The right shoulder of our reception robot needs a cover that hides the bearing housing and keeps fingers out. It moves with the arm, from 25 degrees back to 105 forward.

Take the arm's middle plane and the shoulder's axis as datum, arm hanging. The cover sits on two upright walls, 48 mm apart over their outsides. Their tops are half circles of 38 mm radius, centred 4 mm ahead; the centres fall outward at 7 degrees, from 3.7 mm below the axis at the inner wall to 9.2 at the outer. Their rear edges run straight down, 34 mm behind.

The fixed housing is 44 mm across and ends 30 mm inboard. The front of its rim is notched 8 mm deep, and a stop pin on the arm swings there. The robot's body begins 66 mm inboard, but a deck on its top, from 43 mm above the axis, juts out to 61. Nothing may stand more than 60 mm outboard. A bulging front cover starts 28 mm below the axis and must stay uncovered.

It carries no load but knocks. Five a year.

The walls' tops already describe the shape: a half-round roof of 38 mm inside radius, drooping 7 degrees outward. A 2 mm ABS sheet, laser-cut flat and bent hot over a form, follows it and can be cemented to the walls.

The roof is 85 mm long. It starts 52 mm inboard at the axis's height; with the droop, its crest starts at 47 and its hem at 55. So it covers the housing's end and still clears the deck by about 6 mm as the arm swings. Outboard it reaches about 37 mm.

Behind, the arc runs a full quarter turn and ends in a 12 mm straight tail against the walls' rear edges. In front it turns only 70 degrees, then runs on as a straight leg that leans forward over the bulging cover.

The leg is 42 mm long at the inner end and gets shorter outward. Without that cut the droop would tilt its hem; with it, the hem lies level, about 1.5 mm above the front cover. The outer edge slants, so the crest overhangs the hem by about 14 mm once fitted.

The hood alone doesn't keep fingers out. It is open below, where body and arm stand over 40 mm apart, and the stop pin can crush a fingertip in the housing's notch. So the inner wall's designer is asked for a 2 mm thick ABS ring, 50 mm in bore and 16 mm long, cemented to that wall's inboard face round the shoulder's axis. The housing ends 6 mm from the wall and its notch is 8 mm deep, so the ring reaches 2 mm past the notch. It turns 3 mm clear of the housing, too narrow a gap for a fingertip, and the hood clears it by over 5 mm. The arm mustn't run without this ring.

The part in OpenSCAD (millimetres):

```openscad
/*
Right hood, drawn without its droop.

The origin lies on the roof's axis at its inner end; x points outboard, y forward.
Fitted, the origin is 52 inboard of the arm's middle plane, 4 ahead of the shoulder's axis and level with it, and x droops 7 degrees.
*/

$fn = 180;
eps = 0.01;

PANEL = 2;
UPPER_FRONT = -42;
UPPER_REAR = 34;
HOOD_ARC = 70;
HOOD_LEG = 42;
HOOD_TAIL = 12;
HOOD_IN = -52;
HOOD_CREST = 33;
HOOD_HEM = 25;
HOOD_DROOP = 7;
UPPER_R = (UPPER_REAR - UPPER_FRONT) / 2;

r = UPPER_R + PANEL;
hem_y = r * sin(HOOD_ARC) + HOOD_LEG * cos(HOOD_ARC);
hem_z = r * cos(HOOD_ARC) - HOOD_LEG * sin(HOOD_ARC);

// One face of the sheet, from the front hem over the roof to the tail.
function face(radius) =
    let (steps = ceil($fn * (HOOD_ARC + 90) / 360))
    [
        [radius * sin(HOOD_ARC) + HOOD_LEG * cos(HOOD_ARC),
         radius * cos(HOOD_ARC) - HOOD_LEG * sin(HOOD_ARC)],
        for (i = [0:steps])
            let (a = 90 - HOOD_ARC + (HOOD_ARC + 90) * i / steps)
            radius * [cos(a), sin(a)],
        [-radius, -HOOD_TAIL]
    ];

// The section of the folded sheet, y to the right and z up.
module folded() {
    outside = face(r);
    inside = face(r - PANEL);
    polygon(concat(outside, [for (i = [len(inside) - 1:-1:0]) inside[i]]));
}

// All that lies past a plane, on the side its normal points to.
module beyond(origin, normal, size = 400) {
    translate(origin)
        rotate([0, acos(normal[2] / norm(normal)), atan2(normal[1], normal[0])])
            translate([-size / 2, -size / 2, 0])
                cube(size);
}

module right_hood() {
    lean = [r - hem_z, 0, HOOD_HEM - HOOD_CREST];
    down_the_leg = [tan(HOOD_DROOP), cos(HOOD_ARC), -sin(HOOD_ARC)];
    difference() {
        rotate([90, 0, 90])
            linear_extrude(HOOD_CREST - HOOD_IN + eps)
                folded();
        beyond([HOOD_CREST - HOOD_IN, 0, r], lean);  // the crest overhangs the hem
        beyond([0, hem_y, hem_z + 0.2], down_the_leg);  // the front hem lies level
    }
}

right_hood();
```
